Design the rear end shield of an 80 mm servo motor. It carries the rear bearing and the encoder. Datum: shaft axis and the housing's rear end face, seen from behind, y up.

- Housing: 80 mm square, each corner hollowed to 25.5 mm from both axes (radius 8.5 mm inside, 3.5 mm at the ridges) so that a key reaches the motor's mounting bolts; 74 mm bore, sealed by an O-ring of 1.5 mm cord; M4 threads at (35.5, 21) and its quarter turns; a 2.5 mm dowel at (16, -37).
- Bearing 6002 (32 x 9 mm), 0.6 to 9.6 mm inside the housing. Its outer ring must slide, pushed by a wave washer 1.6 mm high behind it.
- A circuit board with a 40 mm bore lies 7.3 to 8.5 mm inside.
- A 13 mm encoder hub passes through the middle.
- Encoder carrier: 21.1 mm bore, M2.5 screws at radius 23.8 mm, at 90°, 210° and 320°.
- Cover: M3 screws at the mirrored M4 places.
- Earth screw, M3, from inside, at radius 27 mm and 280°.
- Load 161 N across the bearing, at about 100 °C. 50,000 a year.

A plate, a bearing boss and a spigot in one piece suit die casting in A380 at this volume. The faces that locate are then turned.

The plate is 4 mm thick, with six low ribs between boss and spigot. The boss has 3 mm of wall and passes through the circuit board's bore. The bearing runs directly in the aluminium: 161 N over 32 x 9 mm is under 0.6 MPa. The seat is 32.02 mm, so the outer ring can slide, and 11.5 mm deep for bearing and washer.

The spigot is 73.95 mm, with a groove 1.2 mm deep that squeezes the 1.5 mm cord by a fifth. Seat and spigot are turned in one chucking. On the back, a 21 mm register 1.5 mm high centres the encoder carrier, round a 14 mm passage for the hub.

The dowel hole is 2.7 mm, since the dowel only clocks the bracket and the spigot centres it. A 1 mm boss lengthens the earth screw's thread to 5 mm.

The model, in CadQuery:

```python
"""Rear bracket. z points aft from its rear face, which lies 4 mm behind the housing's rear end face."""

import math
import cadquery as cq

SQUARE = 80
SCOOP, SCOOP_R, RIDGE_R = 25.5, 8.5, 3.5  # the hollow at each corner that lets a key reach the mounting bolts
PORT = (35.5, 21)  # screw ports, in a pinwheel round the axis
DOWEL_AT = (16, -37)
DOWEL_D = 2.5
LEAD_IN = 0.4  # chamfer of seats and spigots
SLIP = 0.05
DOWEL_PLAY = 0.2
STOCK, CAST_DRAFT, CORE_DRAFT = 0.5, 2, 3  # die castings: machining stock, draft outside and inside
GLAND_DEEP = 1.2
GLAND_WIDE = 2
SPIGOT_L, RIB_T, RIB_R, RIBS = 4.5, 3, 0.8, 6
REAR_BORE = 74
BRACKET_T = 4
REAR_BOSS_D, REAR_BOSS_END, REAR_FLOOR, REAR_RIB_H = 38, 14.5, 3, 2.5  # depths before the rear face
REAR_SPIGOT_BORE, HUB_PASSAGE = 67, 14
REGISTER_D, REGISTER_H = 21, 1.5  # centres the encoder carrier
EARTH_R, EARTH_ANGLE, EARTH_BOSS_D, EARTH_BOSS_H = 27, 280, 6, 1
REAR_BEARING = (15, 32, 9, 20.4, 27, 4.76)  # 6002
FLOAT_FIT = 0.02
CARRIER_SCREW_R, CARRIER_SCREW_ANGLES = 23.8, (90, 210, 320)  # uneven, so that the carrier fits one way only


def polar(radius, angle):
    return radius * math.cos(math.radians(angle)), radius * math.sin(math.radians(angle))


def pinwheel(x, y):
    """A place and its three like, a quarter turn apart."""
    return [(x, y), (-y, x), (-x, -y), (y, -x)]


def lean(height, angle):
    return height * math.tan(math.radians(angle))


def four_times(quarter):
    """The corners of an outline from those of its first quarter."""
    return [pinwheel(x, y)[k] for k in range(4) for x, y in quarter]


def turned(corners):
    """Half a section (radius, z), revolved about the axis."""
    return cq.Workplane("XZ").polyline(corners).close().revolve(360, (0, 0, 0), (0, 1, 0))


FRAME_CORNERS = four_times([(SQUARE / 2, SCOOP), (SCOOP, SCOOP), (SCOOP, SQUARE / 2)])
FRONT_SCREWS = pinwheel(-PORT[0], PORT[1])  # the cover's screws, at the mirrored places of the M4 screws
REAR_SCREWS = pinwheel(*PORT)
CARRIER_SCREWS = [polar(CARRIER_SCREW_R, angle) for angle in CARRIER_SCREW_ANGLES]
EARTH_AT = polar(EARTH_R, EARTH_ANGLE)


def spigot(d, face):
    """Outline of a spigot from its tip to the joint face, and the z of its O-ring."""
    r, tip = (d - SLIP) / 2, face - SPIGOT_L
    return [(r - LEAD_IN, tip), (r, tip + LEAD_IN), (r, face)], face - 1 - GLAND_WIDE / 2


def groove(d_in, d_out, z, width):
    return turned([(d_in / 2, z), (d_out / 2, z), (d_out / 2, z + width), (d_in / 2, z + width)])


REAR_SPIGOT, REAR_RING_Z = spigot(REAR_BORE, -BRACKET_T)
BRACKET_FACE = [(HUB_PASSAGE / 2, REGISTER_H), (REGISTER_D / 2 - LEAD_IN, REGISTER_H), (REGISTER_D / 2, REGISTER_H - LEAD_IN), (REGISTER_D / 2, 0)]
REAR_SEAT_R = (REAR_BEARING[1] + FLOAT_FIT) / 2
BRACKET_BORE = [(REAR_SEAT_R + LEAD_IN, -REAR_BOSS_END), (REAR_SEAT_R, -REAR_BOSS_END + LEAD_IN), (REAR_SEAT_R, -REAR_FLOOR), (HUB_PASSAGE / 2, -REAR_FLOOR)]


def trough(boss_d, boss_end, spigot_bore, spigot_end, floor):
    """The cored ring between an end shield's bearing boss and its spigot."""
    inner, outer = boss_d / 2, spigot_bore / 2
    return turned([
        (inner, boss_end), (inner + lean(floor - boss_end, CORE_DRAFT), floor), (outer - lean(floor - spigot_end, CORE_DRAFT), floor),
        (outer, spigot_end), (outer, boss_end),
    ]).edges(">Z").fillet(1.5)


def rib(boss_d, spigot_bore, floor, end):
    """A drafted rib across the trough."""
    root = (RIB_T + 1) / 2
    crest = root - lean(floor + 1 - end, CORE_DRAFT)
    return (
        cq.Workplane("YZ", origin=(boss_d / 2 - 0.5, 0, 0))
        .polyline([(-crest, end), (crest, end), (root, floor + 1), (-root, floor + 1)])
        .close()
        .extrude((spigot_bore - boss_d) / 2 + 1)
    )


def at_rib_root(edge):
    """Whether an edge is one where a rib meets the walls or floor of the trough."""
    x, y, z = edge.Center().toTuple()
    radius = math.hypot(x, y)
    aside = radius * math.sin(math.remainder(math.atan2(y, x), 2 * math.pi / RIBS))
    crest = -BRACKET_T - REAR_RIB_H
    return (
        REAR_BOSS_D / 2 < radius < REAR_SPIGOT_BORE / 2
        and abs(aside) < (RIB_T + 1) / 2
        and crest - 0.01 < z < -BRACKET_T + 0.01
        and not (edge.geomType() == "LINE" and z < crest + 0.01)  # the long edges of the crest stay sharp
    )


def bracket_casting():
    """The rear bracket as it leaves the die."""
    back, joint, tip, boss = REGISTER_H + STOCK, -BRACKET_T - STOCK, -BRACKET_T - SPIGOT_L - STOCK, -REAR_BOSS_END - STOCK
    seat, floor = REAR_SEAT_R - STOCK / 2, -REAR_FLOOR - STOCK
    frame = (
        cq.Sketch()
        .polygon([*FRAME_CORNERS, FRAME_CORNERS[0]])
        .vertices("not (>X or <X or >Y or <Y)")
        .fillet(SCOOP_R)
        .reset()
        .vertices(">X or <X or >Y or <Y")
        .fillet(RIDGE_R)
        .reset()
    )
    casting = (
        cq.Workplane("XY", origin=(0, 0, joint))
        .placeSketch(frame)
        .extrude(BRACKET_T + 2 * STOCK, taper=CAST_DRAFT)
        .union(turned([
            (0, back), (REGISTER_D / 2 + STOCK, back), (REGISTER_D / 2 + STOCK + 0.2, STOCK), (REAR_BORE / 2 + STOCK + 0.3, joint),
            (REAR_BORE / 2 + STOCK, tip), (REAR_SPIGOT_BORE / 2, tip), (REAR_SPIGOT_BORE / 2, boss), (0, boss),
        ]))
        .cut(trough(REAR_BOSS_D, boss, REAR_SPIGOT_BORE, tip, -BRACKET_T))
    )
    web = rib(REAR_BOSS_D, REAR_SPIGOT_BORE, -BRACKET_T, -BRACKET_T - REAR_RIB_H)
    for k in range(RIBS):
        casting = casting.union(web.rotate((0, 0, 0), (0, 0, 1), k * 360 / RIBS))
    casting = casting.edges().filter(at_rib_root).fillet(RIB_R)
    earth_boss = cq.Solid.makeCone(
        EARTH_BOSS_D / 2, EARTH_BOSS_D / 2 + lean(EARTH_BOSS_H, 5), EARTH_BOSS_H, cq.Vector(*EARTH_AT, -BRACKET_T - EARTH_BOSS_H)
    )
    core = (
        turned([
            (0, boss), (seat, boss), (seat - lean(floor - boss, CORE_DRAFT), floor), (HUB_PASSAGE / 2 - STOCK, floor),
            (HUB_PASSAGE / 2 - STOCK - lean(back - floor, 4.5), back), (0, back),
        ])
        .edges("%CIRCLE")
        .edges(cq.selectors.RadiusNthSelector(-2))
        .fillet(1)
    )
    return casting.union(cq.Workplane(obj=earth_boss)).cut(core)


bracket = (
    bracket_casting()
    .intersect(turned([
        *BRACKET_FACE, (SQUARE, 0), (SQUARE, -BRACKET_T), *REAR_SPIGOT[::-1], (REAR_SPIGOT_BORE / 2 - 2, REAR_SPIGOT[0][1]),
        (REAR_SPIGOT_BORE / 2 - 2, -REAR_BOSS_END), *BRACKET_BORE,
    ]))
    .cut(groove(REAR_BORE - 2 * GLAND_DEEP, REAR_BORE, REAR_RING_Z - GLAND_WIDE / 2, GLAND_WIDE))
)
for places, d in ((REAR_SCREWS, 4.5), (FRONT_SCREWS, 3), (CARRIER_SCREWS, 2.5), ([EARTH_AT], 3), ([DOWEL_AT], DOWEL_D + DOWEL_PLAY)):
    bracket = bracket.cut(cq.Workplane("XY").pushPoints(places).circle(d / 2).extrude(SQUARE, both=True))

result = bracket
```
